The claw of our robot straddles two upright plates and swings on one short pivot in each; there can be no shaft across, as the claw's motor passes between them. You are designing this pivot.

Measured outward from the plate's inner face: the aluminium plate ends at 6 mm and has a 16 mm bore. A loose washer follows, up to 9 mm. The claw's bronze bush, 16 mm in bore, runs from 9.2 to 31 mm. The pivot stays fixed in the plate, and the bush turns on it through 160°.

A chain beside the left plate loads that pivot with 1.3 kN at worst. Inside the plate, cables pass at 6 mm. The joint is exposed to rain and gets little care. 50 a year.

A pivot held at one end only wants a tight seat and a shoulder. The first 5.5 mm are 16.04 mm in diameter, a press fit in the plate's bore. A head 22 mm across rests on the plate's inner face, sets the depth and steadies the pin against tilting. At 3 mm thick it stays clear of the cables.

Beyond the plate the pin drops to 15.92 mm, which gives the bush 0.08 mm of play, and it ends flush with the bush at 31 mm. A 1 mm chamfer leads it in.

The load acts about 14 mm outside the plate: 1,300 N × 0.014 m = 18 N m, or 46 MPa in the journal. The bush sees 3.7 MPa. Neither asks for more diameter. Stainless 420 resists rust and is hard enough to run in bronze. The pin is turned from the bar, and its head faced in a second chucking.

The part in build123d (millimetres):

```python
"""Wrist pin."""

from build123d import *

LEAD_IN = 0.5
PRESS = 0.04
PIVOT_D = 16
BUSH_FLANGE_T = 4
HEAD_INNER = 37
HEAD_PLATE_T = 6
CLAW_INNER = 58
CLAW_T = 6


def outline(plane, points, radius=0):
    with BuildSketch(plane) as sketch:
        Polygon(*points, align=None)
        if radius:
            fillet(sketch.vertices(), radius)
    return sketch.sketch


def turned(profile, axis=Axis.Z, mode=Mode.ADD):
    """Revolves a profile of (radius, place along the axis)."""
    sketch = outline(Plane.XZ, profile) if axis == Axis.Z else outline(Plane.XY, [(x, r) for r, x in profile])
    revolve(sketch, axis, mode=mode)


JOURNAL = PIVOT_D - 0.08

c, press, journal, end = LEAD_IN, (PIVOT_D + PRESS) / 2, JOURNAL / 2, CLAW_INNER + CLAW_T + BUSH_FLANGE_T - HEAD_INNER
with BuildPart() as part:
    turned([(0, -3), (11 - c, -3), (11, c - 3), (11, 0), (press, 0), (press, HEAD_PLATE_T - c), (journal, HEAD_PLATE_T),
            (journal, end - 1), (journal - 1, end), (0, end)])

result = part.part
```
